- Lets a crew member shut the water on a spray drone by hand: a quarter turn, with wet gloves, easy to spot.
- Valve stem, measured outward from the valve's centre: 8 mm round up to 38 mm, then 5.5 mm square up to 50 mm, with an M3 thread in its end.
- The valve's stop arm turns with the stem and reaches out to 31.5 mm; keep off it. The two fixed pins that it stops against reach out to 32 mm; keep off them too.
- An M3 screw holds the knob on, with a washer 25 mm across and 1.5 mm thick under its head.
- On one side a leg joint stands 28 mm from the stem's axis.
- The valve has its own end stops.
- Water, cleaning fluid, sun. 60 a year, no mould.

The leg joint limits the radius to less than 28 mm. I take a 50 mm knob, which passes it by 3 mm and still fills a gloved hand. Ten shallow flutes in the rim give grip, and the outer end tapers in to a flat 29 mm across, which takes the washer.

It is laser-sintered in red PA12: red to be seen, and sintered because 60 a year don't pay for a mould. That also makes the square pocket easy, which would otherwise need broaching.

The knob is 20 mm thick and starts 33 mm from the valve's centre, 1.5 mm clear of the stop arm and 1 mm clear of its pins. Inside, an 8.3 mm bore, 5 mm deep, takes the round part of the stem. The 5.8 mm square beyond it turns the stem over its full 12 mm. Above the stem's end 3 mm of material remains, with a 3.4 mm hole, so that a screw can hold the knob on.

A plain knob wouldn't show whether the water, which is at 100 bar, is on or off: it would look the same all round. So a groove 3 mm wide and 1 mm deep runs down the taper on two opposite sides, from just outside the washer into a flute. The two are in line with the ball's bore: grooves lying fore and aft on the drone mean open, and one above the other means shut. The square goes on four ways, so the knob is fitted with the valve open and the grooves fore and aft.

CAD program (build123d, mm):

```python
"""Valve knob. Z runs outward along the stem, from the knob's inner face, 33 mm from the valve's centre."""

from build123d import *

UP = (0, 0, 1)
ORIGIN = (0, 0, 0)
STANDING = (Align.CENTER, Align.CENTER, Align.MIN)
CLEAR = {3: 3.4, 4: 4.5, 5: 5.5}
PRINT_PLAY = 0.3
LEAD_IN = 0.5
STEM_D = 8
STEM_SQUARE = 5.5
STEM_L = (38, 50)
KNOB_D, KNOB_Y, KNOB_T, KNOB_FLUTES, KNOB_WASHER = 50, 33, 20, 10, (25, 1.5)
MARK_W, MARK_IN, MARK_DOWN = 3, 1.65, 1.25  # a groove whose floor lies this far in and down from the taper: 1 mm deep, square to it


def facing(at, way):
    """A place whose Z axis points that way."""
    return Plane(at, z_dir=way).location


def outline(corners, plane=Plane.XY):
    """A sketch through corners (x, y) or (x, y, radius)."""
    with BuildSketch(plane) as sketch:
        Polygon(*(corner[:2] for corner in corners), align=None)
        for x, y, radius in (corner for corner in corners if len(corner) == 3):
            fillet(sketch.vertices().sort_by_distance((x, y, 0))[0], radius)
    return sketch.sketch


def turned(section, mode=Mode.ADD):
    """Revolves corners (radius, z) about Z."""
    revolve(outline(section, Plane.XZ), Axis.Z, mode=mode)


def boss(d, length, at=ORIGIN, along=UP, mode=Mode.ADD):
    with Locations(facing(at, along)):
        Cylinder(d / 2, length, align=STANDING, mode=mode)


def bore(d, depth, at=ORIGIN, along=UP):
    boss(d, depth, at, along, Mode.SUBTRACT)


def seat(d, depth, at=ORIGIN, along=UP):
    """A bore with a lead-in at its mouth."""
    bore(d, depth, at, along)
    with Locations(facing(at, along)):
        Cone(d / 2 + LEAD_IN, d / 2 - LEAD_IN, 2 * LEAD_IN, align=STANDING, mode=Mode.SUBTRACT)


with BuildPart() as knob:
    turned([(0, 0), (KNOB_D / 2, 0, 1), (KNOB_D / 2, KNOB_T * 0.6, 3), (KNOB_WASHER[0] / 2 + 2, KNOB_T), (0, KNOB_T)])
    with PolarLocations(KNOB_D / 2 + 2.5, KNOB_FLUTES):
        Cylinder(4, KNOB_T, align=STANDING, mode=Mode.SUBTRACT)
    for side in (1, -1):  # marks that show open or shut: X lies along the ball's bore
        mark = [(side * KNOB_D / 2, KNOB_T * 0.6 - MARK_DOWN), (side * (KNOB_WASHER[0] / 2 + 2 - MARK_IN), KNOB_T), (side * KNOB_D / 2, KNOB_T)]
        extrude(outline(mark, Plane.XZ), MARK_W / 2, both=True, mode=Mode.SUBTRACT)
    seat(STEM_D + PRINT_PLAY, STEM_L[0] - KNOB_Y)
    Box(STEM_SQUARE + PRINT_PLAY, STEM_SQUARE + PRINT_PLAY, STEM_L[1] - KNOB_Y, align=STANDING, mode=Mode.SUBTRACT)
    Hole(CLEAR[3] / 2)

result = knob.part
```
